Needed: 30,000 pins a year for the hinge of a kettle's whistle cap. Each joins a lever 12.6 mm wide, with 3.2 mm holes in its cheeks, to an enamelled bracket and a cam that stand inside it with holes of about the same size. It goes in from one side as the last piece of the hinge, must stay in for good, and has to be secured without heat or hard blows, since the enamel next to it chips. It carries about 20 N from a spring inside the lever and turns through 90° several times a day, in steam.

At 20 N the shear is trivial: 20 / (2 × 7.07 mm²) = 1.4 MPa. The fit and the fastening settle the pin. It is 3 mm in diameter, which leaves 0.2 mm in the holes.

A screw could work loose, and a solid rivet needs a hard blow. I choose a semi-tubular rivet, cold headed from stainless 304, which is soft enough to flare and doesn't rust in steam.

The head is 5 mm across and 1 mm thick. Once set, the shank is 12.6 mm long, the lever's full width, so head and tail bear on the cheeks and not on the enamel. The tail has a 2 mm bore, and its thin wall spreads to 4.5 mm under a light press. The model shows the pin as set. It has to be made with a straight tail, or it won't pass the holes: the shank is then about 14 mm long and the bore 2 mm deep, and the 1.4 mm that stands out of the lever forms the flare. The outer edges of both ends are rounded by 0.4 mm for the fingers.

The model, in FreeCAD:

```python
"""Hinge pin, as set in the lever; it is made with a straight, longer tail."""

import FreeCAD as App
import Part
from FreeCAD import Vector

pin_d = 3
pin_head_d, pin_head_h, pin_edge = 5, 1, 0.4
pin_bore_d, pin_bore_l, pin_flare_d, pin_flare_h = 2, 0.5, 4.5, 0.5
lever_w = 12.6

head = Part.makeCylinder(pin_head_d / 2, pin_head_h, Vector(0, 0, -pin_head_h))
shank = Part.makeCylinder(pin_d / 2, lever_w)
# the hollow tail, flared
flare = Part.makeCylinder(pin_flare_d / 2, pin_flare_h, Vector(0, 0, lever_w))
bore = Part.makeCylinder(
    pin_bore_d / 2, pin_bore_l + pin_flare_h, Vector(0, 0, lever_w - pin_bore_l)
)

pin = head.multiFuse([shank, flare]).cut(bore).removeSplitter()
end_edges = [
    e
    for e in pin.Edges
    if e.CenterOfMass.z < -pin_head_h + 0.01
    or e.CenterOfMass.z > lever_w + pin_flare_h - 0.01
]
pin = pin.makeFillet(pin_edge, end_edges)

result = pin
Part.show(result)
```
